Gearbox body for one spinning mop of a floor robot. Datum: the spindle's axis and the case's underside, millimetres.
- Motor: 30.5 long, 24.2 wide, 18.4 across its flats, with 6.4 mm bearing bosses that stand out 2.2 in front and 2.6 behind. Its axis lies along y = 0, 11.2 up, front face at x 28; worm thrust is 10 N in running and 17.5 N at the peak.
- Worm wheel: tip radius 8.8, on a 2 mm pin at (18, −12), its underside 9.2 up.
- Output gear: tip radius 16.6. Its 18 mm journal turns from 5.3 to 11.1 up, with a shoulder above that.
- Shaft seal, 18 × 3, round the 13 mm spindle.
- The robot's floor below has a 10.25 mm pivot hole at (50.5, 0), and a slot 5.25 wide, 18 from the pivot, that ends the swing. The robot's left mop has the same case, but is fixed: its peg sits in a 5.25 mm hole, three 2.2 mm screws come up through the floor, and its motor's lead leaves through the end wall.
- A lid closes the top.
- 0.4 N m peak at the spindle; the swing drive's clutch slips at 0.45 N m; water below, a warm motor inside.
- 100,000 a year.

The output gear's journal can run directly in this case if the plastic slides well, so I mould it in acetal and save a bearing.

The motor's flats set the height: 18.4 mm from floor to rim, so the lid holds the motor down. In plan I draw the wall tightly round gear, worm wheel and motor, with 0.7 to 0.9 mm beyond the teeth. The wall is 1.8 mm, the floor 2.

Round the spindle a tower rises to 11 mm. Its bore tapers from 18.2 mm at the rim to 18.0 at the floor, so it grips the seal at the bottom and leaves the journal above it free, and its rim carries the gear's shoulder. The worm wheel's pin is pressed into a boss.

Beneath are a hollow 10 mm pivot and a 5 mm peg. At worst the peg takes the pad's 0.4 N m and the swing drive's 0.45 together: 47 N at 18 mm, about 2.4 MPa in shear, which acetal bears easily.

A notched wall locates the motor's face, and six slots in the sides let its heat out. Three bosses take lid screws from above, and screws from below where the mop is fixed.

CAD program (CadQuery, mm):

```python
"""Mop case. The origin lies on the spindle's axis, 22 mm below the case's underside."""

from math import acos, atan2, cos, degrees, dist, radians, sin, sqrt, tan
import cadquery as cq

DRAFT = 0.6
SMALL_SCREW = {"pilot": 1.8, "boss": 4.6, "hole": 2.4, "depth": 7}  # thread-forming, 2.2
PIN_TIGHT = 1.97
UNDER = 19.5
MOP_MODULE, WORM_WHEEL, MOP_PINION, MOP_GEAR = 0.8, 20, 14, 40
CAN_D = 24.4
PIVOT_D = 10
STOP_PEG_D = 5
MOP_PEG_R = 18
MOP_ARM = 50.5
MOP_UNDER = 22
MOP_FLOOR = 24
MOP_RIM = 42.4
MOP_WALL = 1.8
WORM_D = 8
WORM_Z = 33.2
MOP_MOTOR_U = 28
WORM_WHEEL_W = 4
WORM_STEP = (WORM_D + MOP_MODULE * WORM_WHEEL) / 2
WORM_WHEEL_AT = (sqrt((MOP_MODULE * (MOP_PINION + MOP_GEAR) / 2) ** 2 - WORM_STEP ** 2), -WORM_STEP)
MOP_SHAPE = [(0, 0, 19.3), (*WORM_WHEEL_AT, 11.4), (60, -11.3, 3), (60, 11.3, 3)]
MOP_SCREWS = [(15, 15.5), (31, -17.5), (-17.3, -11.8)]
SPINDLE_D = 13


def polar(r, angle, centre=(0, 0)):
    return centre[0] + r * cos(radians(angle)), centre[1] + r * sin(radians(angle))


def level(z):
    return cq.Workplane("XY", origin=(0, 0, z))


def rect(plane, x0, x1, y0, y1):
    return plane.moveTo((x0 + x1) / 2, (y0 + y1) / 2).rect(abs(x1 - x0), abs(y1 - y0))


def hull(plane, *circles, grow=0):
    """A band drawn tight round circles (x, y, r), which are listed anticlockwise."""
    circles = [(x, y, r + grow) for x, y, r in circles]
    after = circles[1:] + circles[:1]
    ways = [degrees(atan2(b[1] - a[1], b[0] - a[0]) - acos((a[2] - b[2]) / dist(a[:2], b[:2]))) for a, b in zip(circles, after)]
    outline = plane.moveTo(*polar(circles[0][2], ways[-1], circles[0]))
    for k, (a, b) in enumerate(zip(circles, after)):
        sweep_angle = (ways[k] - ways[k - 1]) % 360
        outline = outline.threePointArc(polar(a[2], ways[k] - sweep_angle / 2, a), polar(a[2], ways[k], a))
        outline = outline.lineTo(*polar(b[2], ways[k], b))
    return outline.close()


def rooted(d, centre, root, tip, r):
    """A round pad with a fillet round its foot."""
    foot = d / 2 + r + 0.1
    top = d / 2 - (tip - root) * tan(radians(DRAFT))
    return (
        cq.Workplane("XZ")
        .polyline([(0, root - 1), (foot, root - 1), (foot, root), (d / 2, root), (top, tip), (0, tip)])
        .close()
        .revolve(360, (0, 0), (0, 1))
        .edges(cq.selectors.RadiusNthSelector(1))
        .fillet(r)
        .translate((*centre, 0))
    )


MOP_PEG = (MOP_ARM - MOP_PEG_R, 0)
pivot, face = (MOP_ARM, 0), MOP_MOTOR_U
depth = MOP_RIM - MOP_FLOOR

case = (
    hull(level(MOP_UNDER), *MOP_SHAPE)
    .extrude(MOP_FLOOR - MOP_UNDER)
    .union(
        level(MOP_UNDER)
        .pushPoints(MOP_SCREWS)
        .circle((SMALL_SCREW["boss"] + 0.6) / 2)
        .extrude(MOP_FLOOR - MOP_UNDER)
    )
    .union(hull(level(MOP_FLOOR), *MOP_SHAPE).extrude(depth, taper=DRAFT))
)
hollow = (
    hull(level(MOP_RIM), *MOP_SHAPE, grow=-MOP_WALL)
    .extrude(-depth, taper=DRAFT)
    .faces("<Z")
    .edges()
    .fillet(MOP_WALL / 2)
)
case = case.cut(hollow)

# screw bosses, with pilot holes from both ends
case = (
    case.union(level(MOP_RIM).pushPoints(MOP_SCREWS).circle(SMALL_SCREW["boss"] / 2).extrude(-depth, taper=-DRAFT))
    .cut(level(MOP_RIM).pushPoints(MOP_SCREWS).circle(SMALL_SCREW["pilot"] / 2).extrude(-10, taper=DRAFT))
    .cut(
        level(MOP_UNDER)
        .pushPoints(MOP_SCREWS)
        .circle(SMALL_SCREW["pilot"] / 2)
        .extrude(SMALL_SCREW["depth"], taper=DRAFT)
    )
)

# pivot ring and stop peg
case = case.union(
    level(MOP_UNDER)
    .moveTo(*pivot).circle(PIVOT_D / 2)
    .moveTo(*pivot).circle((PIVOT_D - 3.4) / 2)
    .moveTo(*MOP_PEG).circle(STOP_PEG_D / 2)
    .extrude(UNDER - MOP_UNDER)
)

# spindle housing
case = (
    case.union(rooted(21.6, (0, 0), MOP_FLOOR, 33, MOP_WALL / 2))
    .cut(level(33).circle(18.2 / 2).extrude(MOP_FLOOR - 33, taper=DRAFT))
    .cut(level(MOP_UNDER).circle((SPINDLE_D + 0.6) / 2).extrude(MOP_FLOOR - MOP_UNDER))
)

# worm wheel's post and pin hole
case = (
    case.union(rooted(5.4, WORM_WHEEL_AT, MOP_FLOOR, WORM_Z - WORM_WHEEL_W / 2 - 0.1, MOP_WALL / 2))
    .cut(level(27.5).moveTo(*WORM_WHEEL_AT).circle(PIN_TIGHT / 2).extrude(MOP_RIM - 27.5))
)

case = case.cut(rect(level(MOP_RIM), 60, 64, 4, 8).extrude(WORM_Z + 4 - MOP_RIM, taper=DRAFT))  # for the left motor's lead
case = case.cut(
    level(MOP_RIM)
    .pushPoints([(u, side * 17) for u in (44, 51, 58) for side in (1, -1)])
    .rect(4, 11)
    .extrude(WORM_Z - 4 - MOP_RIM, taper=DRAFT)
)  # cool the motor

# the motor's cradle
notch = hull(
    cq.Workplane("YZ", origin=(face - 3, 0, 0)),
    (0, WORM_Z, 3.3),
    (0, WORM_Z + 40, 3.3 + 0.7),
).extrude(4)
cradle = rect(level(MOP_FLOOR), face - 1.8, face, -5.5, 16).extrude(depth - 1, taper=DRAFT).cut(notch)
case = case.union(cradle)
for y0, y1 in [(-17.5, -CAN_D / 2), (CAN_D / 2, 15)]:
    case = case.union(rect(level(MOP_FLOOR), face + 10, face + 11.8, y0, y1).extrude(depth - 1, taper=DRAFT))

result = case
```
